Inside a robotic thumb, a lead screw draws a nut toward the tip to close the thumb. This piece holds the screw and guides the nut. Datum: the thumb's root pin; y to the back, z to the tip; screw axis at y = −9.
- Nut and links: 8.15 mm wide. In front the nut has a shoe 10.5 wide, 1.2 thick and 7 long, from y = −14.7 to −13.5. The nut's middle travels from z 9.4 to 18.4, and its top is 5.5 higher. There it must meet a firm stop.
- The shoe's side force is 50 N to the back, and less to the front while the thumb opens.
- Screw: thrust bearing 4 × 9 × 4, loaded with 590 N toward the root. A motor plate at z 30.5 closes it with a 9 mm register, 1 mm high, and M2 screws at x ±5, y −15.3.
- Two side plates, 14.0 mm apart, are screwed on with M2 at y −9, z 12.5 and 21.5.
- With the thumb shut, the case of the worm that swings the thumb lies close below. Its flat top then rises toward the front at 15°, to z 8.4 at y −16.
- 1,000 a year.

One block does both jobs, so screw and guide are cut in the same piece and stay in line. 6061-T6 bears the stresses, and I mill it from that.

It fills the 14 mm between the side plates. A channel 8.3 mm wide takes the nut and its links and leaves walls of 2.85 mm for the plates' screws. In front of it a T-slot, 10.7 mm wide and 1.3 mm high, holds the shoe from both sides, so the screw is not bent whichever way the links push.

The channel ends at z 24.0, where the nut's top lands as the thumb shuts. From the other end a 9 mm bore, 5.5 mm deep, seats the bearing and centres the motor plate's register. That leaves a web of 1 mm between bearing and channel. 590 N shears it over π × 9 × 1 = 28 mm², or 21 MPa. Bending asks more of it: the balls run on a circle of about 6.5 mm, 1.25 mm inside the bore's wall. Without any help from the bearing's stiff race that makes 590 × 1.25 / 28.3 = 26 N mm per mm of rim, and 6 × 26 / 1² = 156 MPa. 6061-T6 yields at about 275 MPa, so the web holds. The head round the bore is deeper from front to back than the guide, so the motor plate's screws have metal round them. The lower front edge is chamfered, and so clears the worm case by 0.5 mm.

The part in build123d (millimetres):

```python
"""Thumb block. Guides the thumb's nut both ways and seats its screw"""

import math
from build123d import *

LEAD_IN = 0.3
PLATE_T = 2.5
SCREW_Y = -9
HOUSING_W = 14
BLOCK_L = 6.5
BLOCK_FRONT = -17.5
GUIDE_PLAY = 0.05
BEARING_D = 9
SEAT_DEEP = 5.5
SCREW_WAY = 4.5
RETAINER_BOLTS = [(-5, -6.3), (5, -6.3)]
CASE_TAP = 4.4
FLEX = (-10, 50)
BRACKET_GAP = 8.3
ANCHOR_R = 9
ANCHOR_ANGLE = 200
PULL_LINK = 14
NUT_TOP = 5.5
SHOE_W, SHOE_Y, SLOT_CUTTER_D = 10.5, (-5.7, -4.5), 6  # the nut's shoe runs in a T-slot of the block
THUMB_BLOCK, THUMB_FRONT, BLOCK_CHAMFER, CHANNEL_R = (8.6, 30.5), -16, 1.2, 1.3
CHEEK_BACK = -5
CHEEK_BOLTS = (12.5, 21.5)
THUMB_SEAT = Pos(0, SCREW_Y, THUMB_BLOCK[1]) * Rot(0, 180, 0)


def polar(r, angle, about=(0, 0)):
    return about[0] + r * math.cos(math.radians(angle)), about[1] + r * math.sin(math.radians(angle))


def slider(r, angle, link):
    """Where a link from a crank pin meets the line of the screw."""
    y, z = polar(r, angle)
    return z + math.copysign(math.sqrt(link ** 2 - (y - SCREW_Y) ** 2), link)


NUT_Z, NUT_LOW, NUT_HIGH = (slider(ANCHOR_R, ANCHOR_ANGLE - a, PULL_LINK) for a in (0, *FLEX))
T_SLOT_W, T_SLOT_Y = SHOE_W + 4 * GUIDE_PLAY, (SCREW_Y + SHOE_Y[0] - GUIDE_PLAY, SCREW_Y + SHOE_Y[1] + GUIDE_PLAY)
T_SLOT_END, CHANNEL_END = NUT_HIGH + SLOT_CUTTER_D, NUT_HIGH + NUT_TOP + GUIDE_PLAY
UP = (Align.CENTER, Align.CENTER, Align.MIN)
FAR = 200


def slab(x, y, z):
    return Solid.make_box(x[1] - x[0], y[1] - y[0], z[1] - z[0], Plane((x[0], y[0], z[0])))


def wide(width):
    return -width / 2, width / 2


def across(face, width):
    """A side view (y, z), drawn out evenly to both sides."""
    return Solid.extrude(Plane.YZ.offset(-width / 2) * face, (width, 0, 0))


def cross_hole(at, d):
    return across(Face(Wire.make_circle(d / 2, Plane((*at, 0)))), FAR)


def bearing_seat(tapped_deep=BLOCK_L):
    """One bore for the thrust bearing and the retainer's register, and the retainer's tapped holes, from the face z = 0 upward"""
    r = BEARING_D / 2
    with BuildPart() as seat:
        with BuildSketch(Plane.XZ):
            Polygon((0, 0), (r + LEAD_IN, 0), (r, LEAD_IN), (r, SEAT_DEEP), (SCREW_WAY / 2, SEAT_DEEP), (SCREW_WAY / 2, BLOCK_L + 1), (0, BLOCK_L + 1), align=None)
        revolve(axis=Axis.Z)
        with Locations(*RETAINER_BOLTS):
            Cylinder(2 / 2, tapped_deep, align=UP)
    return seat.part


low, high = THUMB_BLOCK
with BuildPart() as block:
    add(slab(wide(HOUSING_W), (THUMB_FRONT, CHEEK_BACK), (low, high)))
    chamfer(block.edges().group_by(Axis.Z)[0].sort_by(Axis.Y)[0], BLOCK_CHAMFER)  # clears the worm case when the thumb is shut
    add(slab(wide(HOUSING_W), (BLOCK_FRONT, -PLATE_T), (high - BLOCK_L, high)))
    for width, end, r, back in ((BRACKET_GAP, CHANNEL_END, CHANNEL_R, 0), (T_SLOT_W, T_SLOT_END, SLOT_CUTTER_D / 2, T_SLOT_Y[1])):
        with BuildSketch(Plane.XZ.offset(-back)), Locations((0, end)):
            RectangleRounded(width, FAR, r, align=(Align.CENTER, Align.MAX))
        extrude(amount=back - T_SLOT_Y[0], mode=Mode.SUBTRACT)
    with Locations(THUMB_SEAT):
        add(bearing_seat(CASE_TAP), mode=Mode.SUBTRACT)
    add([cross_hole((SCREW_Y, z), 2) for z in CHEEK_BOLTS], mode=Mode.SUBTRACT)

result = block.part
```
